A hospital robot's arm swings about an upright axis at x 106, y 0, just ahead of its column, whose flat front is at x 92 (mm; x forward, y left, z up from the floor). The mechanism there needs covering, and the column's front is cut out to the cover's outline, with a gap of 0.8 mm all round. A 36 mm motor hangs on the axis from z 993 down to 885. Bearing blocks of 24 mm radius fill z 993 to 1020 and 1072 to 1082, and the arm sweeps 62° right to 55° left between them. The arm's stop, 60 mm wide, stands there too, at z 1041 to 1051, and reaches out to x 96. When parked, the arm hangs straight down ahead of the motor, its back at x 135.5. A plate behind, its front at x 81, has M3 threads at y ±50, z 940 and 1053. A 9 mm cable bundle in a 13 mm sleeve leaves downwards at x 103, y 0, its plug already fitted. A separate lid closes the top from z 1080. Stay within y ±75 and z 845 to 1100. It takes only hands and the cable's tug. Yearly need: 20.

The cover joins a flat shield to an upright drum, a shape that would need a costly mould, so at 20 a year it is printed in PA12 and painted. The shield is 3 mm thick and flush with the column. It is 124 mm wide and narrows to 76 at the foot.

The drum has a 28 mm outside radius and 24.8 inside. That leaves a 3.2 mm wall and 0.8 mm round the bearing blocks. The drum's front, at x 134, is 1.5 mm behind the hanging arm. Between z 1020 and 1072 it is cut away over 68 mm of width, so that the arm can swing and its stop has 4 mm on each side. The drum flares into the shield with a 7 mm radius.

The cable's hole in the floor is 12.2 mm, so it squeezes the 13 mm sleeve. The 9 mm bundle inside still has up to 3.2 mm of play, so the hole alone does not take a tug off the wires. So a cable tie 4.8 mm wide is drawn tight round sleeve and bundle just above the floor, with its head to the front, where it cannot pass the hole. The tie is bought, and put on when the bundle is laid in. For it the sleeve has to run on to 10 mm above the floor, which is asked of the cable's designer. A 9 mm slot behind the hole lets the bundle be laid in with its plug on. Four bosses reach back to the plate, with 5 mm of plastic under each screw head and a recess for a 20 mm cap. A small block, 12 mm square, stands left of the opening.

The part in CadQuery (millimetres):

```python
"""Shoulder cover. The shield in the column's front, with the swing motor's housing and the brow over the yoke."""

import math
import cadquery as cq

SIDES = (1, -1)  # left, right
face_x = 92
cap_sink = 0.4
big_cap_d = 20
grip, shell_m = 5, 3  # a shell's thickness under a screw's head, and the screws' size
swing_x = 106
plate_front_x = 81
mount_y, cover_screw_zs = 50, (940, 1053)
cover_y, cover_z0, cover_knee_z, cover_z1, housing_r = 62, 858, 928, 1090, 28
hub_r = 24
yoke_z0 = 1020
yoke_z1 = 1072
top_block_t = 10
sleeves, bite = {"shoulder": 13, "elbow": 10, "camera": 11, "boot": 12.5, "roll": 8}, 0.8  # the loops, and by how much their holes squeeze them
bundle_d = 9
CLEAR = {2: 2.4, 2.5: 2.9, 3: 3.4, 4: 4.5, 5: 5.5, 6: 6.6, 8: 9}
BUTTON = {3: (5.7, 1.65), 4: (7.6, 2.2), 5: (9.5, 2.75), 6: (10.5, 3.3)}

cover_screws = [(s * mount_y, z) for s in SIDES for z in cover_screw_zs]
top_block_z = yoke_z1 + top_block_t
gland_at = (swing_x - 3, 0, cover_z0)


def box(x0, x1, y0, y1, z0, z1):
    return cq.Workplane("XY", origin=(x0, y0, z0)).box(x1 - x0, y1 - y0, z1 - z0, centered=False)


def drum(r, back, z0, z1):
    """A column round the swing axis, with a flat back."""
    return (
        cq.Workplane("XY", origin=(0, 0, z0))
        .moveTo(back, -r)
        .lineTo(swing_x, -r)
        .tangentArcPoint((swing_x + r, 0), relative=False)
        .tangentArcPoint((swing_x, r), relative=False)
        .lineTo(back, r)
        .close()
        .extrude(z1 - z0)
    )


def screw_rods(x, d, length):
    """Rods along X at the cover's screws."""
    return cq.Workplane("YZ", origin=(x, 0, 0)).pushPoints(cover_screws).circle(d / 2).extrude(length)


shield = (
    cq.Workplane("YZ", origin=(face_x - 3, 0, 0))
    .polyline([
        (38, cover_z0), (cover_y, cover_knee_z), (cover_y, cover_z1),
        (-cover_y, cover_z1), (-cover_y, cover_knee_z), (-38, cover_z0),
    ])
    .close()
    .extrude(3)
    .edges("|X").filter(lambda e: abs(e.Center().z - cover_knee_z) < 1).fillet(20)
    .edges("|X and >Z").fillet(30)
    .edges("|X and <Z").fillet(8)
)

housing = (
    drum(housing_r, face_x - 1, cover_z0 + 1, yoke_z0)
    .faces("<Z").edges("not <X").fillet(2.5)
)
body = shield.union(housing)

flare_mid = 7 * (1 - math.sqrt(0.5))
for s in SIDES:  # the housing flares into the shield
    flare = (
        cq.Workplane("XY", origin=(0, 0, cover_z0 + 4))
        .moveTo(face_x - 1, s * (housing_r + 7))
        .lineTo(face_x, s * (housing_r + 7))
        .threePointArc((face_x + flare_mid, s * (housing_r + flare_mid)), (face_x + 7, s * housing_r))
        .lineTo(face_x + 7, s * (housing_r - 1))
        .lineTo(face_x - 1, s * (housing_r - 1))
        .close()
        .extrude(yoke_z0 - cover_z0 - 4)
    )
    body = body.union(flare)

body = (
    body
    .union(drum(housing_r, face_x - 1, yoke_z1, yoke_z1 + 8))
    .cut(drum(hub_r + 0.8, 60, cover_z0 + 5, top_block_z + 4.5))
    .cut(box(60, 140, -34, 34, yoke_z0, yoke_z1))
    .union(box(face_x - 1, face_x + 6, mount_y - 6, mount_y + 6, 1024, 1036))
)

# screw bosses, each with counterbore and cap seat
head_d = BUTTON[shell_m][0]
body = (
    body
    .union(screw_rods(plate_front_x, 1.85 * head_d, face_x - 1 - plate_front_x))
    .cut(screw_rods(plate_front_x, CLEAR[shell_m], grip + 1))
    .cut(screw_rods(plate_front_x + grip, head_d + 1, 100))
    .cut(screw_rods(face_x - cap_sink, big_cap_d + 0.4, 3))
)

gland = cq.Workplane("XY", origin=gland_at).circle((sleeves["shoulder"] - bite) / 2).extrude(6)
body = body.cut(gland)
body = body.cut(box(0, gland_at[0], -bundle_d / 2, bundle_d / 2, cover_z0, cover_z0 + 6))  # the loop is laid in from behind, with its plug on; a cable tie above the floor takes its tug

result = body
```
